An end wall for a robot's hull, ten a year. Heights are from its lower edge, depths outward from its inside face, widths from the middle. It joins side plates 248 mm apart by M4 screws at heights 10, 107 and 127; the floor by M4 at 0 and ±52; and the deck, at height 167, by M4 at 0, ±58 and ±116, depth 18. A motor 52 mm across lies along the wall, its axis at height 60, depth 1.75. Four M12 cable glands go at height 14, widths 42 to 102; a 5 mm stud at height 96, width 0. Cased units need M3 threads at heights 107 and 145, widths 0, 40 and 86. Outside, a swinging box leaves 36 mm up to height 90, 10 mm from 100 to 155, and 40 mm at the deck. Each side joint carries 400 N of shear. Rain and mud strike outside.

The motor's axis lies almost in the wall, so the wall has to step round it. I give it a trough 56 mm high and 30 mm deep with 2 mm walls, which clears the motor by about 2 mm. Running the full width, it also stiffens the wall like a channel.

The edges need 8 mm for M4 threads, and 400 N over three screws is only 130 N each. Between the joints the plate is pocketed to a 1.5 mm skin. Ribs 8 mm wide stay at widths 0, 40 and 86 to take the units' threads. At the top a 6 mm flange reaches out 25 mm to carry the deck's screws.

Folded sheet would need separate strips for all these threads, and a casting needs a pattern that ten a year won't repay. So it is milled from a block of 6061 in two set-ups, with the edge holes drilled in a jig. Most of the block becomes chips.

The model, in CadQuery:

```python
"""Bulkhead. x across the robot from the middle, y up with the wall's lower edge at 45, z from the inside face out. The trough takes a track motor."""

import cadquery as cq

PITCH = {3: 0.5, 4: 0.7, 5: 0.8, 6: 1, 8: 1.25, 12: 1.5, 16: 1.5}
CLEARANCE = {3: 3.4, 4: 4.5, 5: 5.5, 6: 6.6, 8: 9}
AXLE_Z = 105
SKIN = 1.5
HULL_Y = 124
HULL_X = 178
HULL_LOW = 45
HULL_TOP = 212
BULKHEAD_T, TROUGH_H, TROUGH_DEPTH, TROUGH_WALL, FLANGE_REACH, FLANGE_T = 8, 56, 30, 2, 25, 6
BULKHEAD_SCREWS, HULL_GLAND_Z, GLAND_PITCH = (55, 152, 172), 59, 20
HULL_GLANDS = [42 + k * GLAND_PITCH for k in range(4)]  # one gland for each lead, screwed in from inside
RADIO_Z, RADIOS = 171, {"Video transmitter": (30, 36, 14), "Data radio": (30, 40, 14)}  # on the front and the rear bulkhead
SERVICE = {"Fuse holder": ((30, 24, 20), -40), "Socket block": ((30, 60, 14), -86)}  # size and place across the robot, with x's sign reversed; on the rear bulkhead only
HULL_STUD_Z = 141
FLOOR_END_SCREWS = (-52, 0, 52)
DECK_END_SCREWS = [(196, 58 * k) for k in range(-2, 3)]


def block(x0, y0, x1, y1, height):
    """A block that stands on z = 0."""
    return cq.Workplane("XY", origin=(x0, y0, 0)).box(x1 - x0, y1 - y0, height, centered=False)


def taps(d, depth, places):
    """Tapped holes; each place is a point and the axis that points out of the material."""
    r, core, end = d / 2, (d - PITCH[d]) / 2, depth + 2 * PITCH[d]
    tool = (
        cq.Workplane("XZ")
        .polyline([(0, 0), (r, 0), (r, -depth), (core, -depth), (core, -end), (0, -end - 0.6 * core)])
        .close()
        .revolve(360, (0, 0), (0, 1))
        .val()
    )
    return cq.Workplane("XY").newObject(
        [tool.moved(cq.Plane(origin=point, normal=axis).location) for point, axis in places]
    )


def ears(size):
    """Where the two screws of a cased unit stand, from its middle."""
    return [s * (size[0] / 2 + 4) for s in (-1, 1)]


BULKHEAD_RIBS = [0, *[-y for _, y in SERVICE.values()]]  # each carries a cased unit
RADIO_EARS = [RADIO_Z + z for z in ears(RADIOS["Data radio"])]

trough_low, trough_top = AXLE_Z - TROUGH_H / 2, AXLE_Z + TROUGH_H / 2
part = (
    block(-HULL_Y, HULL_LOW, HULL_Y, HULL_TOP, BULKHEAD_T)
    .union(block(-HULL_Y, HULL_TOP - FLANGE_T, HULL_Y, HULL_TOP, FLANGE_REACH))
    .union(block(-HULL_Y, trough_low - TROUGH_WALL, HULL_Y, trough_top + TROUGH_WALL, TROUGH_DEPTH + TROUGH_WALL))
    .cut(block(-HULL_Y, trough_low, HULL_Y, trough_top, TROUGH_DEPTH))
)

bays = [(-108, -58), (-54, -4), *[(a + 4, b - 4) for a, b in zip(BULKHEAD_RIBS, [*BULKHEAD_RIBS[1:], 112])]]
pockets = [(a, 137, b, 205) for a, b in bays] + [(a, 50, b, 73) for a, b in ((-106, -57), (-47, -5), (5, 31))]
for pocket in pockets:
    part = part.cut(block(*pocket, BULKHEAD_T - SKIN).edges("|Z").fillet(7))

part = part.cut(taps(3, 5, [((x, z, 0), (0, 0, -1)) for x in BULKHEAD_RIBS for z in RADIO_EARS]))
part = part.cut(cq.Workplane("XY").center(0, HULL_STUD_Z).circle(CLEARANCE[5] / 2).extrude(BULKHEAD_T))
part = part.cut(
    cq.Workplane("XY").pushPoints([(y, HULL_GLAND_Z) for y in HULL_GLANDS]).circle(12 / 2).extrude(BULKHEAD_T)
)
side_screws = [((s * HULL_Y, z, BULKHEAD_T / 2), (s, 0, 0)) for s in (-1, 1) for z in BULKHEAD_SCREWS]
floor_screws = [((y, HULL_LOW, BULKHEAD_T / 2), (0, -1, 0)) for y in FLOOR_END_SCREWS]
part = part.cut(taps(4, 11.5, side_screws + floor_screws))
part = part.cut(
    cq.Workplane("XZ", origin=(0, HULL_TOP, 0))
    .pushPoints([(y, x - HULL_X) for x, y in DECK_END_SCREWS])
    .circle(4 / 2)
    .extrude(FLANGE_T)
)

result = part
```
